Underside of a 300 g walking toy robot; both legs turn on it. Heights are from the desk, x and y from the body's centre, face toward −y.
- Legs: vertical axes at x ±24.5, y 0. Each leg's top is at z 47.1, with a 10.2 mm bore down to z 42.1.
- Stop: a lug on each leg, 3 wide, 9.5 to 11.8 mm in front of the axis, top at z 48.9. Stop it at ±28°; it enters by sliding 3.6 mm back.
- Drive: servo faces at z 49.3, with 7 mm hubs reaching down through the base.
- A lead rises 6.6 mm inboard of each axis and swings with the leg.
- Body opening to close: 62.6 by 56 mm, floor at z 50.8.
- Frame above: underside at z 56.1, 2 mm screws at x ±28.3, y −16.5 and 24.5.
- Microphone in a 7.8 mm soft boot at y −21.
- Loads: 72 N·mm tilting at one hip; 0.18 N m against a stop.
- 50,000 a year.

The legs need a bearing that spares the servo shafts, so I make the base one ABS moulding with a hollow spigot at each hip. Each spigot is 10 mm across and 5.6 mm long, and its 7.6 mm bore passes the servo's hub. Its section modulus is about 65 mm³, so 72 N·mm gives 1.1 MPa. A ring 0.3 mm high round it takes the thrust and stands 0.1 mm clear of the leg.

In front of each spigot a curved slot takes the leg's lug. Its ends form the stops, a 1.2 mm roof closes it, and a short way in front lets the lug enter. A window inboard gives the swinging lead its room.

The plate is 66 mm square with a 1.7 mm floor and a shallow rim. Two tongues fit the body's opening with 0.2 mm at each end. Four posts reach the frame, and a 7.6 mm ring grips the microphone's boot over a 2.4 mm sound hole.

The part in CadQuery (millimetres):

```python
"""Base."""

import math

import cadquery as cq

RIB = 1.2
FINE_DRAFT = 0.5
BOSS_D = 4.6
PILOT_D = 1.65
HIP_X = 24.5
HIP_STOP = 28
SERVO_W = 11.8
LUG_FRONT = 8.6
HIP_TOWER_Z = 49.3
HATCH_D = 56.0
SPIGOT_D = 10.0
SPIGOT_H = 5.6
HUB_BORE = 7.6
THRUST_D, THRUST_H = 14.4, 0.3
STOP_W = 3.0
STOP_R0 = 9.5
STOP_R1 = 11.8
STOP_ENTRY = 3.6
WINDOW_X0, WINDOW_X1, WINDOW_Y0, WINDOW_Y1 = 3.6, 10.4, -6.4, 4.4
BASE_W, BASE_R, BASE_Z, BASE_TOP, BASE_T = 66.0, 9.0, 47.5, 50.7, 1.7
DECK_T = 1.8
DECK_Z = HIP_TOWER_Z + LUG_FRONT
BASE_SCREWS = [(s * 28.3, y) for y in (-16.5, 24.5) for s in (1, -1)]
MIC_D = 6.0
MIC_Y = -21.0
BOOT_T = 0.8


def at(level, *spots):
    """A workplane at that level, with the spots to draw on."""
    return cq.Workplane("XY", origin=(0, 0, level)).pushPoints(spots or [(0, 0)])


def both(u, v):
    return (u, v), (-u, v)


def lead_window(s):
    """The ankle lead's way up, inboard of the hip at s * HIP_X. At the hip's stops the lead is still 1 clear of its ends."""
    x = s * (HIP_X - (WINDOW_X0 + WINDOW_X1) / 2)
    y = (WINDOW_Y0 + WINDOW_Y1) / 2
    depth = BASE_T + THRUST_H
    return (
        at(floor, (x, y))
        .rect(WINDOW_X1 - WINDOW_X0, WINDOW_Y1 - WINDOW_Y0)
        .extrude(-depth)
        .edges("|Z")
        .fillet(1)
        .cut(at(floor, (s * HIP_X, 0)).circle((SPIGOT_D + 1.8) / 2).extrude(-depth))
    )


def stop_arc(level, height, grow=0):
    """The arc in which the leg's lug runs, and in front of it the way by which the lug comes in."""
    turn = math.radians(HIP_STOP)
    w = STOP_W / 2 + grow
    reach = 20
    x = (w + reach * math.sin(turn)) / math.cos(turn)
    sector = (
        cq.Workplane("XY", origin=(0, 0, level))
        .polyline([(0, w / math.sin(turn)), (x, -reach), (-x, -reach)])
        .close()
        .extrude(height)
    )
    entry = STOP_ENTRY + 0.3 + grow
    return (
        at(level)
        .circle(STOP_R1 + 0.4 + grow)
        .circle(STOP_R0 - 0.3 - grow)
        .extrude(height)
        .intersect(sector)
        .union(at(level, (0, -STOP_R1 - entry / 2)).rect(STOP_W + 0.6 + 2 * grow, entry).extrude(height))
    )


floor, deck = BASE_Z + BASE_T, DECK_Z - DECK_T
hips, mic = both(HIP_X, 0), (0, MIC_Y)

base = (
    cq.Workplane("XY", origin=(0, 0, BASE_TOP))
    .placeSketch(cq.Sketch().rect(BASE_W, BASE_W).vertices().fillet(BASE_R))
    .extrude(BASE_Z - BASE_TOP, taper=5)
    .faces("<Z")
    .edges()
    .fillet(0.8)
)
base = base.cut(at(floor).rect(BASE_W - 3.6, BASE_W - 3.6).extrude(2).edges("|Z").fillet(BASE_R - 1.8))

# hip journals, each with its thrust face and relief for the servo's gear tower
base = (
    base.union(at(BASE_Z, *hips).circle(THRUST_D / 2).extrude(-THRUST_H))
    .union(at(BASE_Z, *hips).circle(SPIGOT_D / 2).extrude(-SPIGOT_H, taper=FINE_DRAFT))
    .faces("<Z")
    .edges()
    .chamfer(0.3)
    .cut(at(floor, *hips).circle(HUB_BORE / 2).extrude(-BASE_T - SPIGOT_H, taper=FINE_DRAFT))
    .cut(at(floor, *hips).circle((SERVO_W + 0.6) / 2).extrude(-0.4))
    .cut(at(floor, *both(HIP_X, 6)).circle(6.4 / 2).extrude(-0.4))
)

# before each hip a roofed arc whose ends stop the leg, and beside it the window for the ankle's lead
for s in (1, -1):
    roof = stop_arc(floor, RIB, RIB).translate((s * HIP_X, 0, 0))
    base = (
        base.union(roof.intersect(at(floor).rect(BASE_W - 2, BASE_W).extrude(RIB)))
        .cut(stop_arc(BASE_Z, BASE_T).translate((s * HIP_X, 0, 0)))
        .cut(lead_window(s))
    )

# tongues into the shells' opening, ribs, posts for the frame
tongue_y = HATCH_D / 2 - 0.2 - RIB / 2
base = (
    base.union(at(floor, (0, tongue_y), (0, -tongue_y)).rect(44, RIB).extrude(2.9))
    .union(at(floor, *both(10, 0)).rect(RIB, 2 * tongue_y).extrude(1.5))
    .union(at(floor, *BASE_SCREWS).circle(BOSS_D / 2).extrude(deck - floor, taper=FINE_DRAFT))
    .cut(at(deck, *BASE_SCREWS).circle(PILOT_D / 2).extrude(floor - deck, taper=FINE_DRAFT))
)

# microphone seat and sound hole
base = base.union(
    at(floor, mic).circle(MIC_D / 2 + BOOT_T + RIB).extrude(2.9)
    .cut(at(floor, mic).circle(MIC_D / 2 + BOOT_T).extrude(2.9))
).cut(at(floor, mic).circle(2.4 / 2).extrude(-BASE_T))

result = base
```
